A servo motor's rotor core is built from thin sheets that carry the magnets' flux and pass up to 40 Nm to the shaft. The shaft's seat is 40.06 mm across, with one straight 6 mm key standing to 22.5 mm from the axis; thirty magnets, ten round each pack, 20 mm wide and 4.5 mm thick in the middle, must have their outer faces 41.1 mm from the axis. The core consists of three packs of 24 mm, each turned 2 degrees from the last to cancel cogging, and should be close to balance before correction; 10,000 rotors are needed a year.

I choose 0.5 mm electrical steel, M400-50A, so a pack is 48 sheets and a year takes 1.44 million. That calls for a progressive die, and for one sheet that serves all three packs.

Three keyways 34 degrees apart do this. The poles repeat every 36 degrees, so moving to the next keyway turns the magnets by 2 degrees. Two keyways always stay empty, and two of the five stacking holes, on the opposite side, are 6.6 mm instead of 5 mm to balance them.

The magnets lie on flats 36.6 mm from the axis, between ribs 1 mm high that locate them for gluing. The 40 mm bore grips the seat by 0.06 mm.

Five half-sheared pegs, 0.25 mm high, lock each sheet to the next. They sit midway between the holes, so a pack's last pegs stand free in the holes of its neighbour.

The model, in build123d:

```python
"""Rotor lamination."""

from math import cos, radians, sin
from build123d import *

SEAT_D = 40
KEY = (6, 6, 70)
SHEET = 0.5
INTERLOCK_H = 0.25
POLES = 10
STAGGER = 2
ROTOR_FLAT, ROTOR_RIB, STACKING_HOLES = 36.6, 1, (5, 28, 5)  # holes: count, radius, diameter
COUNTER_HOLE_D = 6.6  # the two holes opposite the keyways are larger, and balance the keyways that the key leaves empty
PACK_TURN = 360 / POLES - STAGGER  # each pack goes on the key with the next of its three keyways
KEYWAY_PLAY, KEYWAY_TOP = 0.06, 22.8
ROTOR_INTERLOCK_D = 2.5  # midway between the holes, so that a pack's last pegs stand free in the holes of the next
MAGNET_W = 20
MAGNET_GAP = 0.1
UP = (Align.CENTER, Align.CENTER, Align.MIN)


def polar(r, angle):
    """A point at an angle from the top, turning as Rot(0, 0, angle) does."""
    return -r * sin(radians(angle)), r * cos(radians(angle))


def turned(point, angle):
    c, s = cos(radians(angle)), sin(radians(angle))
    return point[0] * c - point[1] * s, point[0] * s + point[1] * c


def outline(corners):
    """A flat face through corners (x, y) or (x, y, radius)."""
    area = sum(a[0] * b[1] - b[0] * a[1] for a, b in zip(corners, [*corners[1:], corners[0]]))
    with BuildSketch() as flat:
        Polygon(*[c[:2] for c in corners[::1 if area > 0 else -1]], align=None)
        for x, y, *radius in corners:
            if radius and radius[0]:
                fillet(flat.vertices().sort_by_distance((x, y, 0))[0], radius[0])
    return flat.sketch


def rotor_outline():
    """Ten flats for the magnets, with a rib between each two."""
    side, corners = MAGNET_W / 2 + MAGNET_GAP, []
    for k in range(POLES):
        for x, y in ((side, ROTOR_FLAT + ROTOR_RIB), (side, ROTOR_FLAT), (-side, ROTOR_FLAT), (-side, ROTOR_FLAT + ROTOR_RIB)):
            corners.append((*turned((x, y), k * 360 / POLES), 0.25))
    return corners


def rotor_bore():
    """The bore with its three keyways."""
    with BuildSketch() as bore:
        Circle(SEAT_D / 2)
        with Locations(*[Rot(0, 0, turn) * Pos(0, KEYWAY_TOP / 2) for turn in (-PACK_TURN, 0, PACK_TURN)]):
            Rectangle(KEY[0] + KEYWAY_PLAY, KEYWAY_TOP)
        fillet(bore.vertices(), SHEET / 2)
    return bore.sketch


def rotor_holes():
    """Place and diameter of each stacking hole."""
    count, radius, d = STACKING_HOLES
    places = [polar(radius, k * 360 / count) for k in range(count)]
    return [((x, y), COUNTER_HOLE_D if y < 0 else d) for x, y in places]


def rotor_interlocks():
    count, radius, _ = STACKING_HOLES
    return [polar(radius, (k + 0.5) * 360 / count) for k in range(count)]


with BuildPart() as sheet:
    extrude(outline(rotor_outline()), amount=SHEET)
    extrude(rotor_bore(), amount=SHEET, both=True, mode=Mode.SUBTRACT)
    for place, d in rotor_holes():
        with Locations(place):
            Hole(d / 2)
    # half-sheared interlocks: each peg enters the pit of the next sheet
    with Locations(*[(x, y, SHEET) for x, y in rotor_interlocks()]):
        Cylinder(ROTOR_INTERLOCK_D / 2, INTERLOCK_H, align=UP)
    with Locations(*rotor_interlocks()):
        Cylinder(ROTOR_INTERLOCK_D / 2, INTERLOCK_H, align=UP, mode=Mode.SUBTRACT)

result = sheet.part
```
